- Turns with a steered fork. It takes the pull of a return spring, ends the steering at 45° each way and works a switch.
- Datum: the steering axis. Angles run from straight rearward toward the right.
- Shaft: a square of 21 mm across flats with its corners turned to 25 mm, 9 mm long above a collar. An M20 thread with washer and nut follows.
- Spring: hooks on a pin with an M10 thread, 80 mm straight behind the axis; about 500 N.
- Stops: two fixed 30 mm posts on a 72 mm radius, 69.6° either side of straight ahead.
- Switch: fixed at 80°, with a 9 mm roller whose tip rests 50 mm from the axis. It trips at 2 mm and may be pressed 6. It must trip from 31.5° of right steer to the end.
- Worst turning load: 140 N m.
- 300 a year.

One flat plate can do all three jobs, so the lever is a single laser-cut profile, 10 mm thick. That is 1 mm more than the square's length, so the nut clamps it down.

The square decides the steel. At 140 N m the pressure at the flats' ends reaches 140,000 / (4 × 9 × 6.8² / 3) = 250 MPa. S235 would yield there, so it is S355.

Both arms are 30 mm wide. The front one meets a post 65.5 mm out with 2,140 N, which bends the narrow part, 45 mm from the axis, to only 29 MPa. The rear one has a 10.3 mm hole for the spring's pin.

Between the arms a lobe of 54 mm radius presses the roller by 4 mm. A 30° ramp leads up to it and trips the switch at 31.5°. The lobe is wide enough to keep it pressed to full lock.

The part in CadQuery (millimetres):

```python
"""Steering lever. The rear arm takes the spring, the front arm meets the stops, and the lobe between them lifts the corner switch."""

import math
import cadquery as cq

LEVER_T = 10
LEVER_W = 30
SPRING_ARM = 80
STOP_ARM = 72
PIN_FLAT = 10.5
CORNER_AT, CORNER_TRIP, LOBE_R, LOBE_RAMP = 80, -31.5, 54, 30  # the fork steers 33 to 41 at a pallet's corner and under 30 along its side
SWITCH_ROLLER = 9
SWITCH_TRIP = 2
SWITCH_PRESS = 4


def polar(radius, angle, centre=(0, 0)):
    return centre[0] + radius * math.cos(math.radians(angle)), centre[1] + radius * math.sin(math.radians(angle))


w, roller = LEVER_W / 2, SWITCH_ROLLER / 2
tripped = polar(-roller, -LOBE_RAMP, (LOBE_R - SWITCH_PRESS + SWITCH_TRIP + roller, 0))
ramp = [polar(run, 90 - LOBE_RAMP, tripped) for run in (-30, 20)]

sector = (
    cq.Workplane("XY")
    .polyline([(0, 0), *ramp, polar(70, 20)])
    .close()
    .extrude(LEVER_T)
    .rotate((0, 0, 0), (0, 0, 1), CORNER_AT - CORNER_TRIP)
)
lobe = cq.Workplane("XY").circle(LOBE_R).extrude(LEVER_T).intersect(sector)

arms = (
    cq.Workplane("XY")
    .polyline([(SPRING_ARM + w, -w), (SPRING_ARM + w, w), (45, w), (0, 28), (-45, w), (-STOP_ARM - w, w),
               (-STOP_ARM - w, -w), (-45, -w), (0, -28), (45, -w)])
    .close()
    .extrude(LEVER_T)
)
arms = arms.edges("|Z").filter(lambda e: abs(e.Center().x) < 1).fillet(60)
arms = arms.edges("|Z").filter(lambda e: abs(abs(e.Center().x) - 45) < 1).fillet(20)
arms = arms.edges("|Z and >X").fillet(14)
arms = arms.edges("|Z and <X").fillet(4)

pin = (
    cq.Workplane("XY")
    .circle(12.6)
    .extrude(LEVER_T)
    .intersect(cq.Workplane("XY").rect(2 * PIN_FLAT + 0.3, 2 * PIN_FLAT + 0.3).extrude(LEVER_T))
)
spring_hole = cq.Workplane("XY").center(SPRING_ARM, 0).circle(10.3 / 2).extrude(LEVER_T)

result = lobe.union(arms).cut(pin).cut(spring_hole)
```
